- Job: tie the head of a free-standing rear post to the top rail on the left side of a transplanter's welded frame.
- Datum: the axis of a 30 mm cross bar, at the frame's flat outer face. The bar is pushed in from outside after welding, so its way must stay open.
- Rear post: 60 mm square, axis 185 behind the datum, top 51 above it.
- Middle post: 60 mm square, centred fore and aft on the datum, top 51 above it. The bar runs through it.
- Top rail: 60 mm high, from 9 below the datum to 51 above. It starts 30 ahead and runs forward for 250.
- Room: a clear guard begins 28 outside the frame's face.
- Load: knocks and frame shake only.
- Outdoors, in wet soil and rain.
- 40 a year.

The part has to bridge from post to rail on one flat face and stay stiff without much weight. I fold a shallow pan from 3 mm S235: 430 x 190, with 25 mm flanges on all four sides. That keeps it 3 mm inside the guard.

The flanges' edges meet the frame. The lower one crosses the rear post over its full 60 mm, and the front one crosses the rail over its full 60 mm, so each gets a straight weld. The lower one also touches the middle post, with no weld there. A flat plate of 3 mm would flex; the flanges stop that. The corners are relieved by 7.5 mm so that the four folds don't collide.

A 32 mm hole lets the 30 mm bar through with 1 mm all round. The piece is laser cut, folded, welded in and powder coated with the frame.

The model, in CadQuery:

```python
"""Left cheek.

The origin is the middle of the pan's outer face: 25 behind the bar's axis, 66.3 above it and 25 outside the frame's face.
x points forward, y up and z in toward the frame.
"""

from math import cos, radians, tan
import cadquery as cq

SMALL = 40
MID_Y = 1750
POST_TOP = 850
CHEEK_Y, CHEEK_Z, CHEEK = 1725, 865, (430, 190, 25)
SHEET = 3
PILLOW_H = 33.3
SLOPE = 32
PILLOW_PAD = 12
HEAD_Y, HEAD_Z = 1980, POST_TOP + SMALL + PILLOW_PAD + PILLOW_H
BAR_D, BAR_N = 30, 6
BAR_Z = HEAD_Z - (HEAD_Y - MID_Y) * tan(radians(SLOPE)) + BAR_N / cos(radians(SLOPE))


def folded(length, width, height, t):
    """A sheet on z = 0 with a flange folded up at each end of x; the inside radius is t."""
    inside = (
        cq.Workplane("XY", origin=(0, 0, t))
        .box(length - 2 * t, width, height - t, centered=(True, True, False))
        .edges("|Y and <Z")
        .fillet(t)
    )
    return (
        cq.Workplane("XY")
        .box(length, width, height, centered=(True, True, False))
        .edges("|Y and <Z")
        .fillet(2 * t)
        .cut(inside)
    )


def pan(length, width, height, t):
    """A sheet on z = 0 with four flanges folded up and relieved corners."""
    ends = folded(length, width - 5 * t, height, t)
    sides = folded(width, length - 5 * t, height, t).rotate((0, 0, 0), (0, 0, 1), 90)
    return ends.union(sides)


bar_hole = (
    cq.Workplane("XY")
    .center(MID_Y - CHEEK_Y, BAR_Z - CHEEK_Z)
    .circle((BAR_D + 2) / 2)
    .extrude(SHEET)
)

result = pan(*CHEEK, SHEET).cut(bar_hole)
```
